This door shuts the 10 kV cable chamber of an indoor switchgear cabinet, whose front opening is 450 mm wide and runs from 140 to 1,066 mm above the cabinet's floor, with a fixed panel starting at 1,090 mm. If an arc strikes inside, the door must stay shut against 20 kPa while vents at the back open; in normal use staff must see into the chamber, at about 900 mm up, without opening it. It swings 90° on the left, carries interlock fingers inside near its top, and is needed 400 times a year.

Pressure decides how the door is held. Over 468 x 950 mm, 20 kPa pushes with 8.9 kN. One latch and two hinges would leave long free edges, so I plan three of each, about 1.5 kN apiece on average. The middle latch and hinge each hold some 400 of the 950 mm of height, so they must be good for at least 1.9 kN. The three 22.4 mm latch holes stand 400 mm apart, 55 mm in from the cabinet's right side.

The door is a tray of 1.5 mm S235, cut, folded and painted, with 20 mm flanges turned inward on all four edges. It laps the opening by 9 mm at the sides, 10 mm at the foot and 14 mm at the top, so hot gas has no straight way out along the edges. At the corners it would have one: the bend reliefs leave a notch 6 mm square in each, through the skin and on between the flanges' ends for their full 20 mm, just outside the opening's corner, and a jet could reach whoever stands in front. So 6 mm square steel bar, 20 mm long, fills each notch over that whole depth. It is seam-welded to the skin and both flanges, and dressed smooth, before the door is painted. A window of 160 x 100 mm, centred 900 mm up, takes a glass pane glued on from inside, where pressure seats it against the sheet. The door will bulge under an arc, and that needs a type test.

The model, in OpenSCAD:

```openscad
// Cable door.

$fn = 96;

function row(count, pitch, middle = 0) =
    [for (k = [0 : count - 1]) middle + (k - (count - 1) / 2) * pitch];

BEND_R = 4;
MV_W = 500;
CAB_T = 1.5;
DOOR_MARGIN = 16;
DOOR_D = 20;
LATCH_X = 55;
ARC_LATCHES = row(3, 400);
CABLE_DOOR = [130, 1080];
PANE_Z = 900;
eps = 0.01;

// A square-topped outline with its two bottom corners rounded.
module trough(u0, u1, v0, v1, radius) {
    hull() {
        for (u = [u0 + radius, u1 - radius])
            translate([u, v0 + radius]) circle(radius);
        translate([u0, v1 - 1]) square([u1 - u0, 1]);
    }
}

// Bent sheet, t thick, with a flange up each side; radius is inside the bend.
module fold(u0, u1, deep, t, radius) {
    difference() {
        trough(u0, u1, 0, deep, radius + t);
        trough(u0 + t, u1 - t, t, deep + eps, radius);
    }
}

// A panel with its skin at y = 0 and four flanges toward +y. Square bar, welded in, fills the bend reliefs at its corners
module tray(x0, x1, z0, z1, deep, t, radius = BEND_R) {
    relief = radius + t + 0.5;
    translate([0, 0, z0 + relief])
        linear_extrude(z1 - z0 - 2 * relief)
            fold(x0, x1, deep, t, radius);
    translate([x1 - relief, 0, 0])
        rotate([0, -90, 0])
            linear_extrude(x1 - x0 - 2 * relief)
                fold(z0, z1, deep, t, radius);
    for (x = [x0, x1 - relief])
        for (z = [z0, z1 - relief])
            translate([x, 0, z]) cube([relief, deep, relief]);
}

// Cuts an XZ outline through the skin.
module through_skin() {
    translate([0, CAB_T + eps, 0])
        rotate([90, 0, 0])
            linear_extrude(CAB_T + 2 * eps)
                children();
}

module cabinet_door(wide, z0, z1, latches = [0]) {
    difference() {
        tray(DOOR_MARGIN - wide / 2, wide / 2 - DOOR_MARGIN, z0, z1, DOOR_D, CAB_T);
        through_skin()
            for (z = latches)
                translate([wide / 2 - LATCH_X, (z0 + z1) / 2 + z]) circle(d = 22.4);
    }
}

difference() {
    cabinet_door(MV_W, CABLE_DOOR[0], CABLE_DOOR[1], ARC_LATCHES);
    through_skin()
        translate([0, PANE_Z])
            offset(r = 10) square([160 - 2 * 10, 100 - 2 * 10], center = true);
}
```
